An echo sounder looks forward from inside a vehicle's keel. It is a plain plastic cylinder, 45 mm in diameter, 85 long and 230 g, and needs a holder that lets it slide out to the front for service.

Datum: the sounder's axis, level and fore-and-aft. The keel's side wall is a flat upright face 38 mm outboard of it. Two M6 screws come inboard through this wall, 16 mm below the axis and 53 mm apart. The sounder's face is 32 mm ahead of the front screw.

Behind, a cross bar starts 13 mm aft of the rear screw, its top 54 mm below the axis. An upright stack of 56 mm discs has its centre 55 mm inboard of the axis and 24 mm aft of that screw. Keep clear of both. Overhead, the hull's flat underside is 39 mm above the axis, and it stays on during service; underneath, the room is free down to 54 mm below the axis.

The keel gets knocked on the seabed. Salt water; ten a year.

The holder is one block with a long bore, since a short clip would let the sounder droop when the keel strikes. I mill it from 6061 bar and anodise it. It is 72 mm long, from 9 mm ahead of the front screw to 10 mm behind the rear one, and stops 3 mm short of the cross bar.

The bore is 45.3 mm, so the sounder slides by hand. One M6 set screw from below, halfway along, holds it; a split clamp would need more cuts for no gain on 230 g. On top, this screw couldn't be reached on the vehicle: only 10 mm lie between the block and the hull, and its 3 mm hex key has a 20 mm leg. Under the block, 25 mm are free.

Above, below and inboard the wall is 6.4 mm. The outboard side is flat against the keel. The fixing threads are blind, 12 mm deep: 16 mm below the axis the bore curves away, and about 5 mm of metal remains beyond the drill's end. The two inboard corners are rounded to 25 mm, which saves weight. The block passes the discs with 1.5 mm to spare.

CAD program (build123d, mm):

```python
"""Sounder block. z runs forward along the sounder's axis from the block's rear end; x points inboard, y up."""

import math
from typing import NamedTuple
from build123d import *

X = Vector(1, 0, 0)
Y = Vector(0, 1, 0)
BASE = (Align.CENTER, Align.CENTER, Align.MIN)
PITCH = {2: 0.4, 3: 0.5, 4: 0.7, 5: 0.8, 6: 1.0, 8: 1.25, 10: 1.5, 12: 1.75, 14: 2.0}  # ISO 261 coarse


def tan(angle):
    return math.tan(math.radians(angle))


class Holes(NamedTuple):
    """Holes of one size. spots: each mouth and the way in. kind: through, blind, flat, ream, tap or blind tap."""
    spots: list
    d: float
    depth: float
    kind: str = "through"
    sink: float = 0
    pitch: float = 0

    @property
    def lead(self):
        return self.pitch or PITCH[self.d]

    @property
    def core(self):
        return round((self.d - self.lead) * 10 + 0.01) / 10 if self.d != 8 else 6.8


def row(points, along):
    return [(Vector(p), Vector(along)) for p in points]


def drill(*tables):
    """Cuts holes into the part that is being built. Threads are plain, at the major diameter."""
    for h in tables:
        with Locations(*[Plane(origin=at, z_dir=along) for at, along in h.spots]):
            Cylinder(h.d / 2, h.depth, align=BASE, mode=Mode.SUBTRACT)
            if h.kind in ("blind", "blind tap"):
                r, end = (h.core / 2, h.depth + 2 * h.lead) if h.kind == "blind tap" else (h.d / 2, h.depth)
                Cylinder(r, end, align=BASE, mode=Mode.SUBTRACT)
                with Locations((0, 0, end)):
                    Cone(r, 0, r / tan(59), align=BASE, mode=Mode.SUBTRACT)
            if h.sink:
                Cone(h.sink / 2, 0, h.sink / 2, align=BASE, mode=Mode.SUBTRACT)


def outline(points, plane=Plane.XY):
    """A sketch through (x, y) or (x, y, corner radius)."""
    with BuildSketch() as sketch:
        with BuildLine():
            Polyline([p[:2] for p in points], close=True)
        make_face()
        for p in points:
            if len(p) > 2:
                fillet(sketch.vertices().sort_by_distance((*p[:2], 0))[0], p[2])
    face = sketch.face()
    return plane * (face if face.normal_at().Z > 0 else -face)


PLATE_X, PLATE_T = 87, 6
PLATE_OUT = PLATE_X + PLATE_T
BLOCK_BOLTS = [(151, 63), (204, 63)]
BLOCK_BACK = 214
SOUNDER_X = -55
SOUNDER_Z = 79
SOUNDER_D = 45
SOUNDER_BLOCK_OUTLINE = [(29, -29, 25), (29, 29, 25), (-PLATE_OUT - SOUNDER_X, 29, 3), (-PLATE_OUT - SOUNDER_X, -29, 3)]
SOUNDER_BLOCK_L = BLOCK_BACK - 142
SOUNDER_BLOCK_HOLES = [Holes(row([(-PLATE_OUT - SOUNDER_X, z - SOUNDER_Z, BLOCK_BACK - y) for y, z in BLOCK_BOLTS], X), 6, 12, "blind tap"), Holes(row([(0, -29, SOUNDER_BLOCK_L / 2)], Y), 6, 9, "tap")]  # the set screw enters from below, where its key has room
points = SOUNDER_BLOCK_OUTLINE
length = SOUNDER_BLOCK_L
bore = SOUNDER_D
holes = SOUNDER_BLOCK_HOLES

with BuildPart() as part:
    with BuildSketch():
        add(outline(points))
        Circle(bore / 2 + 0.15, mode=Mode.SUBTRACT)
    extrude(amount=length)
    drill(*holes)

result = part.part
```
